One of a robot's fertilizer spreaders needs a wide, open mouth that throws to the left rear. You're doing its casing; 30 a year.

Origin: the disc's axis at the shelf, x to the rear, y to the right. The disc is 200 across with its underside at 18, sweepers 7 deep below it and vanes up to 46. Under its middle, the nut reaches down to 8.8 and the shaft's end to 7.5. It turns at 1,500 rpm, either way, and its motor gives 0.35 N m. A cover with the motor, about 2 kg with the disc, screws on at a height of 64. A 0.5 mm steel liner, 56 high, will be glued inside the back wall. Granules are up to 5 mm.

The next spreader begins at y = 129. A cage post's face stands at y = -132, from x = 72 to 97. The shelf is flat as far as y = -128, with a 130 mm window centred at x = -12. Screws come from below. Sun, rain and fertilizer.

No granule may jam, so the round wall has an outer radius of 125 and is 3 thick. With the liner, that leaves 21.5 mm round the disc. The floor is 5 thick, and the sweepers pass 6 mm above it. Only the nut and the shaft's end come nearer, to 3.8 and 2.5 mm. A granule caught there is crushed before it can stop the disc: even at 100 N, with a friction of 0.3 and a radius of 6 mm, it brakes with 0.18 N m, about half of what the motor gives.

The mouth is 152 wide outside and turned 18° to the left. Its left wall then runs straight to the rear at about y = -125 and clears the cage post by more than 6 mm. A bead stiffens the open end, and five ribs and two raised bands stiffen the round wall.

Four bosses take the cover's screws. The one beside the mouth stands over the shelf's fold, so a separate foot at (-33, -124) takes the fourth screw from below. An 8 mm drain at x = -70 lies over the shelf's window.

Thirty a year won't pay for a mould, so it is printed in ASA, which stands sunlight. It prints on its flat floor with the top open, and needs no supports.

CAD program (build123d, mm):

```python
"""Wide spreader tub."""

import math
from build123d import *

TUB_R = 125
TUB_H = 64
TUB_WALL = 3
NOZZLE, WIDE_MOUTH, WIDE_TURN = ((128, 72), (160, 55)), ((172, 76),), -18
DRAIN_X = -70
DRAIN_D = 8
TUB_RIBS, MOUTH_RIM = (105, 152, 180, 208, 255), (6, 3)  # angles of the upright ribs; length and height of the bead round the wide mouth
BOTTOM, TOP = (Align.CENTER, Align.CENTER, Align.MIN), (Align.CENTER, Align.CENTER, Align.MAX)
X, Y, Z = Vector(1, 0, 0), Vector(0, 1, 0), Vector(0, 0, 1)


def outline(*points):
    with BuildSketch() as sketch:
        Polygon(*points, align=None)
    return sketch.sketch


def facing(at, way):
    """The plane of a face that looks this way; its axes are the two others, in the order x, y, z."""
    way = Vector(way)
    return Vector(at), way, [v for v in (X, Y, Z) if abs(v.dot(way)) < 0.5]


def spots_on(face, spots):
    at, way, (u, v) = face
    return [Plane(at + u * a + v * b, z_dir=way).location for a, b in spots]


def drill(face, spots, d, depth):
    with Locations(*spots_on(face, spots)):
        Cylinder(d / 2, depth, align=TOP, mode=Mode.SUBTRACT)


def up(z=0):
    return facing((0, 0, z), Z)


def down(z=0):
    return facing((0, 0, z), -Z)


def turned_by(spots, angle):
    return [tuple(Vector(x, y).rotate(Axis.Z, angle))[:2] for x, y in spots]


def tub_bosses(wide):
    return [(-73, -105), (-73, 105), (57, 115), (38, -128) if wide else (57, -115)]


def tub_feet(wide):
    """The wide mouth's boss lies over the shelf's fold, so that tub has a foot of its own."""
    return [*tub_bosses(wide)[:3], (-33, -124)] if wide else tub_bosses(wide)


TUB_FLOOR = TUB_WALL + 2


def tub_plan(wide, inset=0):
    """The round casing and its mouth; inset by the wall it is the room inside, open at the mouth."""
    radius = TUB_R - inset
    mouth = [(x, y - inset) for x, y in (WIDE_MOUTH if wide else NOZZLE)]
    angle = math.atan2(mouth[0][1], mouth[0][0]) + math.acos(radius / math.hypot(*mouth[0]))
    side = [(radius * math.cos(angle), radius * math.sin(angle)), *mouth, *[(mouth[-1][0] + 2, mouth[-1][1])] * bool(inset)]
    side = [turned_by(points, WIDE_TURN * wide) for points in (side, [(x, -y) for x, y in side], [(-radius, 0)])]
    with BuildSketch() as plan:
        with BuildLine():
            Polyline(*side[0], *side[1][::-1])
            ThreePointArc(side[0][0], side[2][0], side[1][0])
        make_face()
    return plan.face() if plan.face().normal_at().Z > 0 else -plan.face()


def wall_end(wide):
    """The angle at which the round wall lets the granules go, along its tangent and out of the mouth."""
    x, y = (WIDE_MOUTH if wide else NOZZLE)[0]
    return math.floor(360 + WIDE_TURN * wide - math.degrees(math.atan2(y, x) + math.acos((TUB_R - TUB_WALL) / math.hypot(x, y))))


def mouth_rim(z0, z1):
    (x, y), (length, height) = WIDE_MOUTH[0], MOUTH_RIM
    with BuildSketch(Plane.XY.offset(z0)) as rim:
        with Locations(Rot(0, 0, WIDE_TURN) * Pos(x - length / 2, 0)):
            RectangleRounded(length, 2 * (y + height), 2.5)
    extrude(rim.sketch, amount=z1 - z0)


def tub(wide):
    extrude(tub_plan(wide), amount=TUB_H)
    if wide:
        mouth_rim(0, TUB_H)
    with Locations(*sorted({*tub_bosses(wide), *tub_feet(wide)})):
        Cylinder(5.5, TUB_H, align=BOTTOM)
    with Locations(*[Rot(0, 0, angle) * Pos(TUB_R, 0) for angle in TUB_RIBS]):
        Box(4, 4, TUB_H, align=BOTTOM)
    for band in ([(-1, 0), (2, 0), (2, 4), (-1, 7)], [(-1, TUB_H - 7), (2, TUB_H - 4), (2, TUB_H), (-1, TUB_H)]):  # raised bands along both edges
        revolve(Rot(0, 0, 120) * (Plane.XZ * outline(*[(TUB_R + r, z) for r, z in band])), Axis.Z, wall_end(wide) - 120)
    extrude(Pos(0, 0, TUB_FLOOR) * tub_plan(wide, TUB_WALL), amount=TUB_H, mode=Mode.SUBTRACT)
    drill(down(), [(DRAIN_X, 0)], DRAIN_D, TUB_FLOOR)
    drill(up(TUB_H), tub_bosses(wide), 3.3, 16)
    drill(down(), tub_feet(wide), 3.3, 18)


with BuildPart() as p:
    tub(True)

result = p.part
```
